Design the folding blade for the drone's rotors that turn clockwise seen from above. Two blades make a rotor, which lifts 44 N at about 3,800 rpm and 106 N at 5,900 rpm. Each swings on an upright 6 mm pin, 26 mm from the rotor's axis, in a bronze bush 8 mm across and 8 mm long that is pressed into the blade. Washers above and below leave 8 mm of height at the pin. The hub's centre post begins 11.1 mm inboard of the pin. The blade must stay within 315 mm of the rotor's axis, clear of the next rotor. At top speed expect it to pull on its pin with about 2,100 N. It flies in rain and spray. The yearly need is 1,800, and the mould must be a plain two-half one.

At 1,800 a year a mould pays, and a twisted blade is slow to make any other way. I use PA6-GF30, stiff and tough enough for a thin blade. The mould parts along the blade's camber line, so no moving core is needed.

The tip lies 279 mm from the pin, or 305 mm from the rotor's axis. The chord is about 53 mm at 70 mm from the pin and narrows to 26 mm near the tip. The pitch falls from 15° to 7° over the same length, because the tip moves faster. The edges are 0.8 mm thick so that they fill.

The root is 21 mm wide, with a radius of 10.5 mm that turns clear of the post. It is 6.5 mm thick, and 8 mm at the boss round the eye. Beside the eye 2,100 N act on about 94 mm², which is 22 MPa on average. The eye is reamed to 7.98 mm after moulding, so that the bush presses in true.

The model, in FreeCAD:

```python
"""CW blade."""

import math
import FreeCAD as App
import Part
from FreeCAD import Vector

BLADE_ROOT_T = 8
BLADE_ROOT_R = 10.5
BLADE_EDGE = 0.8
BLADE_NECK_T, BLADE_BOSS_D = 6.5, 14  # the root is thinner round the eye's boss
BUSH_D = 8
BLADE_ROWS = [(5, 6, 0.3, -6, -0.3, 3, 0), (12, 12.5, 1.5, -12.5, -1.2, 3.2, 0), (20, 16, 3, -21, -3.5, 3.5, 0.2),
              (31, 17.5, 4.5, -29, -6, 3.9, 0.7), (47, 18, 5.5, -33.5, -8, 4.2, 1.4), (70, 17.5, 6, -34, -8, 4.2, 1.8),
              (100, 16.5, 6.5, -32, -6.2, 4, 1.8), (130, 15, 6.6, -29, -3.7, 3.7, 1.7), (160, 13.5, 6.5, -26, -1.2, 3.4, 1.5),
              (190, 12, 6.2, -22.7, 0.5, 3.1, 1.3), (220, 10.7, 6, -19.5, 1.6, 2.8, 1.1), (245, 9.6, 5.7, -16.6, 2.3, 2.5, 0.9),
              (262, 8.7, 5.5, -14.4, 2.7, 2.2, 0.8), (272, 7.7, 5.3, -12.6, 2.9, 2, 0.7), (277, 5.7, 5, -10.4, 3.1, 1.8, 0.6),
              (279, 3, 4.6, -7.5, 3.3, 1.6, 0.4)]
TAPER = math.tan(math.radians(1.5))


def camber_line(row):
    """Points (y, z, half thickness) from the leading to the trailing edge."""
    x, y0, z0, y1, z1, thick, camber = row
    return [(y0 + (y1 - y0) * s, z0 + (z1 - z0) * s + 4 * camber * s * (1 - s), (BLADE_EDGE + (thick - BLADE_EDGE) * full) / 2)
            for s, full in ((0, 0), (0.08, 0.5), (0.3, 1), (0.55, 0.85), (0.8, 0.43), (1, 0))]


def spline(points):
    curve = Part.BSplineCurve()
    curve.interpolate(points)
    return curve.toShape()


def aerofoil(row):
    back, face = ([Vector(row[0], y, z + side * t) for y, z, t in camber_line(row)] for side in (1, -1))
    return Part.Wire([spline(back),
                      Part.makeLine(back[-1], face[-1]),
                      spline(face),
                      Part.makeLine(face[0], back[0])])


def root_profile(z):
    """Outline of the root at height z, drawn in by the taper."""
    inset = abs(z) * TAPER
    r = BLADE_ROOT_R - inset
    # the flanks are arcs that leave the round end along x and reach (36, 1.5)
    flank_r = (36 ** 2 + (BLADE_ROOT_R - 1.5) ** 2) / (2 * (BLADE_ROOT_R - 1.5))
    centre = flank_r - BLADE_ROOT_R
    end = 36 - inset

    def flank(x, side):
        return Vector(x, side * (math.sqrt((flank_r - inset) ** 2 - x ** 2) - centre), z)

    return Part.Wire([
        Part.Arc(Vector(0, r, z), Vector(-r, 0, z), Vector(0, -r, z)).toShape(),
        Part.Arc(Vector(0, -r, z), flank(end / 2, -1), flank(end, -1)).toShape(),
        Part.makeLine(flank(end, -1), flank(end, 1)),
        Part.Arc(flank(end, 1), flank(end / 2, 1), Vector(0, r, z)).toShape(),
    ])


def blade_root():
    half = BLADE_NECK_T / 2
    root = Part.makeLoft([root_profile(z) for z in (-half, 0, half)], True, True)

    reach = BLADE_ROOT_R + 1
    side = [(-reach, -half), (8, -half), (36, -0.5), (36, 2.5), (8, half), (-reach, half), (-reach, -half)]
    outline = Part.Face(Part.makePolygon([Vector(x, -reach, z) for x, z in side]))
    root = root.common(outline.extrude(Vector(0, 2 * reach, 0)))

    boss_r, boss_h = (BLADE_BOSS_D + 0.2) / 2, BLADE_ROOT_T / 2
    tip_r = boss_r - boss_h * TAPER
    boss = Part.makeCone(boss_r, tip_r, boss_h).fuse(
        Part.makeCone(tip_r, boss_r, boss_h, Vector(0, 0, -boss_h)))
    return root.fuse(boss)


def make_ccw_blade(eye=BUSH_D - 0.02):
    blade = Part.makeLoft([aerofoil(row) for row in BLADE_ROWS], True, False, False, 8)
    blade = blade.fuse(blade_root())
    return blade.cut(Part.makeCylinder(eye / 2, 2 * BLADE_ROOT_T, Vector(0, 0, -BLADE_ROOT_T)))


eye = BUSH_D - 0.02

result = make_ccw_blade(eye).mirror(Vector(0, 0, 0), Vector(0, 1, 0))
Part.show(result)
```
